A switchgear cabinet beside a generator needs its engine-side wall: 160 mm deep, from a support 130 mm above the base up to 1,260 mm, and between 685 and 1,024 mm reaching back to 565 mm as the cheek of a box over the generator's terminals. From the front and the base, it takes M6 screws of a control panel at 86 mm back, 1,040 and 1,237 up; of the box's cover at 548 back, 755 and 980 up; and of a regulator at 270 and 378 back, 862 up; also two M25 cable glands at 90 back, 251 and 346 up. The front covers are screwed on 40 mm in from this wall at heights of 188, 273, 615 and 957 mm; it stands indoors under dripping pipes, 300 a year.

Wall and cheek lie in one plane, so I cut them as one sheet. A separate cheek would need a seam just where the box hangs off the cabinet. The inner corner below the box gets a 65 mm radius, which leaves a gusset under the overhang. The box's weight presses on this corner and pulls at the one above the box, where a crack would start and which stays sharp. The stress there is low: even 1,000 N on the box's far edge, 405 mm out and all on this cheek, makes 405 Nm, or 11 N/mm² in a section of 339 x 1.9 mm. Five times that at the sharp corner is 55 N/mm², and DC01 yields at 140 or more.

The sheet is 1.9 mm DC01, which folds cleanly and takes powder well. Laser and brake are enough at this volume.

Along the front, a return 52 mm wide is folded inward. It stiffens the long edge and holds four pressed-in M6 nuts for the covers, so these come off from the front. The return ends at 1,002 mm. Above it the wall stays flat, so that the control panel's own flange can lie inside it and be screwed from the side.

The other screws pass through 6.6 mm holes into nuts on the parts behind. The glands have 25.3 mm holes, and four 7 mm holes take push-in cable tie mounts.

The part in CadQuery (millimetres):

```python
"""Left side."""

import cadquery as cq

BEND_R = 2  # inside bend radius
CLEAR = 6.6
CLINCH = 8.7  # hole
SIDES = (-1, 1)  # near, far
BEARER_H = 130
CABINET_D = 160
CABINET_H = 1260
PANEL_T = 1.9
LINK_FLOOR, LINK_TOP, LINK_END, LINK_CORNER = 685, 1024, 563, 65
FASCIA_Z = 1005
RETURN_W = 52
SCREW_X = 40
COVER_SCREWS = [(SCREW_X, z) for z in (273, 615, 957)]
LOWER_SCREWS = [(SCREW_X, 188)]
FASCIA_SCREWS = [(86, 1040), (86, 1237)]
LINK_FLANGE = 30
LINK_SCREWS = [(LINK_END - LINK_FLANGE / 2, z) for z in (755, 980)]
REGULATOR = (324, 862)
REGULATOR_SCREWS = [(REGULATOR[0] + s * 54, REGULATOR[1]) for s in SIDES]
GLANDS = [(90, 346), (90, 251)]
TIE_HOLES = [(98, 463), (98, 806), (76, 998), (126, 1129)]
TIE_HOLE = 7


def wall_holes(diameter, spots):
    return cq.Workplane("YZ").pushPoints(spots).circle(diameter / 2).extrude(PANEL_T)


def nearest(x, y, z):
    return cq.selectors.NearestToPointSelector((x, y, z))


# Side wall with the link box's cheek
gap = 6
wall = (
    cq.Workplane("YZ")
    .polyline([
        (gap, BEARER_H),
        (CABINET_D, BEARER_H),
        (CABINET_D, LINK_FLOOR),
        (LINK_END + PANEL_T, LINK_FLOOR),
        (LINK_END + PANEL_T, LINK_TOP),
        (CABINET_D, LINK_TOP),
        (CABINET_D, CABINET_H),
        (0, CABINET_H),
        (0, FASCIA_Z),
        (gap, FASCIA_Z),
    ])
    .close()
    .extrude(PANEL_T)
    .edges("|X").edges(nearest(PANEL_T / 2, CABINET_D, LINK_FLOOR)).fillet(LINK_CORNER)
    .edges("|X").edges(nearest(PANEL_T / 2, LINK_END + PANEL_T, LINK_TOP)).fillet(2)
    .edges("|X").edges(nearest(PANEL_T / 2, CABINET_D, CABINET_H)).fillet(4)
)

# Folded front return
return_h = FASCIA_Z - 3 - BEARER_H
mid_z = BEARER_H + return_h / 2
front = (
    cq.Workplane("XY", origin=(0, 0, BEARER_H))
    .polyline([(0, 20), (0, 0), (RETURN_W, 0), (RETURN_W, PANEL_T), (PANEL_T, PANEL_T), (PANEL_T, 20)])
    .close()
    .extrude(return_h)
    .edges("|Z").edges(nearest(PANEL_T, PANEL_T, mid_z)).fillet(BEND_R)
    .edges("|Z").edges(nearest(0, 0, mid_z)).fillet(BEND_R + PANEL_T)
)

clinch_holes = (
    cq.Workplane("XZ")
    .pushPoints(COVER_SCREWS + LOWER_SCREWS)
    .circle(CLINCH / 2)
    .extrude(-PANEL_T)
)

side = (
    wall.union(front)
    .cut(clinch_holes)
    .cut(wall_holes(CLEAR, FASCIA_SCREWS + LINK_SCREWS + REGULATOR_SCREWS))
    .cut(wall_holes(TIE_HOLE, TIE_HOLES))
    .cut(wall_holes(25.3, GLANDS))  # gland hole M25
)

result = side
```
